Rear half of an outdoor 400 V charger's housing; it holds the electrics on a wall. Datum: centre of the back, y up, z outward, mm.
- Lid: 193 x 243, meets the base at z 107, M4 screws at (±84, ±105). Its foam starts at z 118 and needs 1.3 of squeeze, along crossed rectangles 173 x 152 and 137 x 223.
- Seats at z 13: rail screws (±77.5, 0); board (±58, 53 and 103); sensor (16.2 and 62.2, -66). Tie mounts at z 18: (±76, 34), (-76, -52), (76, -32). Tie pads, 19 square, glued inside the walls: top x 4, z 42; right y ±28, z 52.
- Glands, x/z. Bottom: M25 39.2/38, M32 -24/38, M12 18/76 and -48/76, M16 50/72. Top: M32 -24/70.
- A 17 mm cable enters the M25 gland. A clamp at y -98, screws 23.6 apart, presses it down against a 200 N pull.
- Faceplate screws M4, top and bottom: x ±78, z 98.
- Four 5 mm wall screws, reached from the front.
- Hosed down, knocked; 4,000 a year.

The box must insulate, resist knocks and keep water out, with many seats at fixed places. Flame-retardant polycarbonate, injection moulded, gives all the seats in one shot. Between the corners the outer walls are 3 mm, with 0.75 degrees of draft.

The wall screws stand in wells at the corners, outside the seal line, so their 6.5 holes can't leak into the room. The thick corners are cored from behind to avoid sink marks.

A tongue follows the foam's line. The foam starts 11 above the rim, and 1.3 of squeeze makes the tongue 12.3 high; it is 2 wide at its root.

For the cable, a saddle with two walls rises from the floor. Its bore is 14.6, so it bites 1.2 into the jacket, and two ribs tie it to the end wall. The ribs also stop the gland's 32 mm locknut from turning, so that the gland can be tightened on it. The nut's corners reach 18.5 from the gland's axis. Ribs that ended just under the nut, at z 21.5, would stand 19.8 from the axis and let it spin, so they rise to z 24.5; their nearest edges stand 17.4 from the axis and catch the corners, with 0.3 of play to the nut's sides.

Gland holes are 0.3 over thread size and need a slide at each end. Lid and faceplate screws get brass inserts, since they are undone at service.

CAD program (FreeCAD, mm):

```python
"""Base."""

import FreeCAD as App
import Part
from FreeCAD import Vector
from math import cos, radians, tan

DEPTH, SHEET = 127, 2
BRACKET_X = 78
BRACKET_Z = 98
BOX_X, BOX_Y, COLUMN, RECESS, BEVEL = 96.5, 121.5, 30, 7, 9
WALL, RIB, DRAFT, PIN_DRAFT, LID_H = 3, 2, 0.75, 0.6, 18
ROOT_R = 1.1  # at the blind ends of the wall screws' shafts and the corners' cores
FRONT = DEPTH - SHEET
BASE_H, SIDE_X, SIDE_Y = FRONT - LID_H, BOX_X - RECESS, BOX_Y - RECESS
NOTCH_X, NOTCH_Y, NOTCH_R, ROOM_R = 68.5, 76, 5.5, 4  # the seal passes inside the lid, faceplate and wall screws
SHAFT, SHAFT_WALL, WALL_HOLE = 15, 2.2, 6.5  # shafts for 5 mm wall screws, with play to level the box
TONGUE_W, GROOVE_PLAY, GASKET_H, GASKET_SQUEEZE = 2, 1.2, 4, 1.3
TONGUE_H = LID_H - WALL - GASKET_H + GASKET_SQUEEZE
LID_SCREW = (84, 105)
INSERT_D = 5
BOSS_TOP = 13
BOSS_D = 6.6
PILOT = 2.3
SCREW_HOLE = 3.2
RAIL_SCREW_X = 77.5
STOP_W = 6
FUSE_W = 8.2
TERMINAL_W = 10.2
MIRROR_W = 9
CONTACTOR_W = 54
WIRE_Z = 38
ROW = [STOP_W, FUSE_W, *[TERMINAL_W] * 6, MIRROR_W, CONTACTOR_W, STOP_W]
CONTACTOR_X = sum(ROW[:-1]) - CONTACTOR_W / 2 - sum(ROW) / 2
SENSOR_Y = -66
SENSOR_FEET = 46
BOARD_Y = 78
BOARD_HOLE = (58, 25)
BARRIER_X = -18
LAMP_PORT = (4, 25)
M12 = dict(d=12, flats=15, locknut=18, hexagon=5, h=21, neck=12.4, seal=9.8, bore=7.8)
M16 = dict(d=16, flats=19, locknut=22, hexagon=5.5, h=23, neck=16, seal=13.2, bore=10.8)
M25 = dict(d=25, flats=30, locknut=32, hexagon=7.2, h=30, neck=25.8, seal=21.6, bore=18.4)
M32 = dict(d=32, flats=36, locknut=41, hexagon=8.4, h=35, neck=31.2, seal=26.2, bore=21.8)
ENTRY_PLAY = 0.3
OUTLET, INLET, SPARE = (-1, CONTACTOR_X, WIRE_Z, M25), (-1, -24, WIRE_Z, M32), (1, -24, 70, M32)
EARTH_ENTRY, VENT, DATA_ENTRY = (-1, 18, 76, M12), (-1, -48, 76, M12), (-1, 50, 72, M16)
ENTRIES = [OUTLET, INLET, SPARE, EARTH_ENTRY, VENT, DATA_ENTRY]
ANCHOR_Y, ANCHOR_CORE = -98, 12  # the charging cable's saddle, just behind its gland; its bosses are cored from both ends
TIE_X = 76
TIE_BOSS_TOP = 18
TIE_MOUNTS = [(-TIE_X, 34), (-TIE_X, -52), (TIE_X, 34), (TIE_X, -32)]
TIE_PAD_W = 19
LAMP_TIE_Z = 42
DATA_TIE_Y = 28
DATA_TIE_Z = 52
PAD_RIB_D, PAD_RIB_X, PAD_RIB_IN = 3, 10.8, WALL + 0.5
CABLE_D = 17
CLAMP_Y = 11.8
CLAMP_W = 12
CLAMP_GAP = 2
CLAMP_BITE = 1.2
CLAMP_SCREWS = [(0, CLAMP_Y), (0, -CLAMP_Y)]


def four(x, y):
    return [(x, y), (-x, y), (-x, -y), (x, -y)]


def outline(corners, z, grow=0):
    """A wire at level z around counterclockwise corners (x, y, radius), with its sides moved out by grow."""
    points = [Vector(x, y, z) for x, y, _ in corners]
    arcs = []
    for i, (_, _, r) in enumerate(corners):
        a = (points[i] - points[i - 1]).normalize()
        b = (points[(i + 1) % len(points)] - points[i]).normalize()
        half_turn = a.getAngle(b) / 2
        tip = points[i] + Vector(a.y + b.y, -a.x - b.x, 0) * (grow / (1 + a.dot(b)))
        if r:
            r += grow if a.cross(b).z > 0 else -grow
        middle = tip + (b - a).normalize() * (r / cos(half_turn) - r)
        arcs.append((tip - a * (r * tan(half_turn)), middle, tip + b * (r * tan(half_turn))))
    edges = []
    for i, (start, middle, end) in enumerate(arcs):
        if corners[i][2]:
            edges.append(Part.Arc(start, middle, end).toShape())
        edges.append(Part.LineSegment(end, arcs[(i + 1) % len(arcs)][0]).toShape())
    return Part.Wire(edges)


def drafted(corners, z, h, draft):
    """A solid from the outline at level z, narrowing over the signed height h."""
    return Part.makeLoft([outline(corners, z), outline(corners, z + h, -abs(h) * tan(radians(draft)))], True, True)


def posts(places, d, z, h):
    """Drafted bosses or cored holes: d across at level z, narrowing over the signed height h."""
    return [Part.makeCone(d / 2, d / 2 - abs(h) * tan(radians(PIN_DRAFT)), abs(h), Vector(x, y, z), Vector(0, 0, h)) for x, y in places]


def level(shape, z):
    """Those edges that lie at one height."""
    return [e for e in shape.Edges if all(abs(p.z - z) < 0.01 for p in [e.CenterOfMass, *[v.Point for v in e.Vertexes]])]


def rectangle(x, y, w, h, r=0):
    """The corners of a rectangle around (x, y)."""
    return [(x - w / 2, y - h / 2, r), (x + w / 2, y - h / 2, r), (x + w / 2, y + h / 2, r), (x - w / 2, y + h / 2, r)]


def quartered(*corner):
    """An outline that is symmetric both ways, from the points of one corner."""
    half = [*corner, *[(-x, y, r) for x, y, r in reversed(corner)]]
    return half + [(-x, -y, r) for x, y, r in half]


def room(grow=0):
    """The sealed room's outline at the rim, or so much outside it."""
    outer_r, notch_r = max(ROOM_R + grow, WALL / 2), max(NOTCH_R - grow, WALL / 2)
    return quartered((SIDE_X - WALL + grow, NOTCH_Y + grow, outer_r),
                     (NOTCH_X + grow, NOTCH_Y + grow, notch_r),
                     (NOTCH_X + grow, SIDE_Y - WALL + grow, outer_r))


WALL_SCREWS = four(NOTCH_X + SHAFT_WALL + (SHAFT + 1) / 2, NOTCH_Y + SHAFT_WALL + SHAFT / 2)
BOARD_SCREWS = [(x, y + BOARD_Y) for x, y in four(*BOARD_HOLE)]
SENSOR_SCREWS = [(CONTACTOR_X + s * SENSOR_FEET / 2, SENSOR_Y) for s in (1, -1)]
ANCHOR_SCREWS = [(CONTACTOR_X + y, ANCHOR_Y) for _, y in CLAMP_SCREWS]
RAIL_SCREWS = [(RAIL_SCREW_X, 0), (-RAIL_SCREW_X, 0)]
END_HOLES = [*[(side, x, z, gland["d"] + ENTRY_PLAY) for side, x, z, gland in ENTRIES],
             *[(side, x, BRACKET_Z, INSERT_D) for x, side in four(BRACKET_X, 1)]]


def end_hole(side, x, z, d):
    inside = BOX_Y - 8 if d == INSERT_D else SIDE_Y - 5
    return Part.makeCylinder(d / 2, 60, Vector(x, side * inside, z), Vector(0, side, 0))


def anchor():
    """A saddle whose two walls bite the jacket. Two ribs tie it to the wall and catch the locknut's corners, to keep it from turning"""
    top, ribs = WIRE_Z - CLAMP_GAP / 2, WIRE_Z - M25["locknut"] / 2 + 2.5
    saddle = drafted(rectangle(CONTACTOR_X, ANCHOR_Y, 2 * CLAMP_Y - 1.5, CLAMP_W + 0.5, 4.5), WALL, top - WALL - 1, PIN_DRAFT)
    saddle = saddle.cut(drafted(rectangle(CONTACTOR_X, ANCHOR_Y, 2 * CLAMP_Y - BOSS_D - 0.8, CLAMP_W - 4.5, 2), WALL, top, -PIN_DRAFT))
    saddle = saddle.cut(Part.makeCylinder(CABLE_D / 2 - CLAMP_BITE, 2 * CLAMP_W, Vector(CONTACTOR_X, ANCHOR_Y - CLAMP_W, WIRE_Z), Vector(0, 1, 0)))
    length = SIDE_Y + ANCHOR_Y - WALL
    saddle = saddle.fuse([drafted(rectangle(x, y - length / 2, RIB, length), WALL, ribs - WALL, PIN_DRAFT) for x, y in ANCHOR_SCREWS])
    saddle = saddle.fuse(posts(ANCHOR_SCREWS, BOSS_D + 0.2, WALL, top - WALL)).removeSplitter()
    return saddle.cut(posts(ANCHOR_SCREWS, PILOT + 0.1, top, ANCHOR_CORE + WALL - top))


step_x, step_y, skin = BOX_X - COLUMN, BOX_Y - COLUMN, 3.3
base = drafted(quartered((SIDE_X, step_y, RIB), (BOX_X, step_y, RIB), (BOX_X, BOX_Y - BEVEL, RIB),
                         (BOX_X - BEVEL, BOX_Y, RIB), (step_x, BOX_Y, RIB), (step_x, SIDE_Y, RIB)), BASE_H, -BASE_H, DRAFT)
# a ledge closes the gasket's groove from behind
base = base.fuse(drafted(room(TONGUE_W + GROOVE_PLAY + RIB), BASE_H, -2.5, DRAFT)).removeSplitter()
base = base.cut(drafted(room(), BASE_H, WALL - BASE_H, DRAFT))
bosses = posts(BOARD_SCREWS + SENSOR_SCREWS, BOSS_D, WALL, BOSS_TOP - WALL) + posts(RAIL_SCREWS, 9, WALL, BOSS_TOP - WALL)
bosses += posts([(BARRIER_X, y) for _, y in BOARD_SCREWS[::2]], 4, WALL, BOSS_TOP - WALL)  # rests under the board's middle
bosses += posts(TIE_MOUNTS, BOSS_D, WALL, TIE_BOSS_TOP - WALL)
base = base.fuse(bosses).removeSplitter()
base = base.makeFillet(WALL / 2, level(base, WALL))

pad_ribs = []
for aside, top in ((-PAD_RIB_X, TIE_PAD_W / 2), (0, -TIE_PAD_W / 2 - 0.2), (PAD_RIB_X, TIE_PAD_W / 2)):  # low ribs seat each tie pad
    pad_ribs += posts([(LAMP_PORT[0] + aside, SIDE_Y - PAD_RIB_IN)], PAD_RIB_D, WALL, LAMP_TIE_Z + top - WALL)
    pad_ribs += posts([(SIDE_X - PAD_RIB_IN, y + aside) for y in (DATA_TIE_Y, -DATA_TIE_Y)], PAD_RIB_D, WALL, DATA_TIE_Z + top - WALL)
base = base.fuse(pad_ribs).removeSplitter()

shafts = [drafted(rectangle(x, y, SHAFT + 1, SHAFT, WALL), BASE_H, WALL - BASE_H, DRAFT) for x, y in WALL_SCREWS]
base = base.cut([shaft.makeFillet(ROOT_R, level(shaft, WALL)) for shaft in shafts])

# the columns are cored from behind, around the bosses for the lid's screws
near_x, near_y, far_x, far_y, bevel = step_x + skin, step_y + skin, BOX_X - skin, BOX_Y - skin, BEVEL - skin / 2
core = drafted([(near_x, near_y, 2.5), (far_x, near_y, 2.5), (far_x, far_y - bevel, 2.5),
                (far_x - bevel, far_y, 2.5), (near_x, far_y, 2.5)], 0, BASE_H - WALL, PIN_DRAFT)
core = core.cut(posts([LID_SCREW], 2 * INSERT_D, BASE_H, -10))
core = core.makeFillet(ROOT_R, level(core, BASE_H - WALL))
cores = [core, core.mirror(Vector(0, 0, 0), Vector(1, 0, 0))]
cores += [c.mirror(Vector(0, 0, 0), Vector(0, 1, 0)) for c in cores]
base = base.cut(cores)

# pads for the faceplate screws' inserts
base = base.fuse([drafted(rectangle(x, y, INSERT_D + 4, 4), BASE_H - WALL, -11, DRAFT) for x, y in four(BRACKET_X, BOX_Y - 4)]).removeSplitter()
base = base.cut([Part.makeCylinder(INSERT_D / 2, 10, Vector(x, y, BASE_H), Vector(0, 0, -1)) for x, y in four(*LID_SCREW)])

# sealing tongue
tongue = drafted(room(TONGUE_W), BASE_H, TONGUE_H, DRAFT).cut(drafted(room(), BASE_H, TONGUE_H, -DRAFT))
base = base.fuse(tongue).removeSplitter()

for places, pilot, top in ((BOARD_SCREWS + SENSOR_SCREWS, PILOT, BOSS_TOP), (RAIL_SCREWS, 3.3, BOSS_TOP), (TIE_MOUNTS, PILOT, TIE_BOSS_TOP)):
    base = base.cut(posts(places, pilot, top, WALL - top))
base = base.fuse(anchor()).removeSplitter()
base = base.cut(posts(ANCHOR_SCREWS, SCREW_HOLE, 0, ANCHOR_CORE))
base = base.cut([end_hole(*hole) for hole in END_HOLES] + posts(WALL_SCREWS, WALL_HOLE, 0, WALL))

result = base.removeSplitter()
Part.show(result)
```
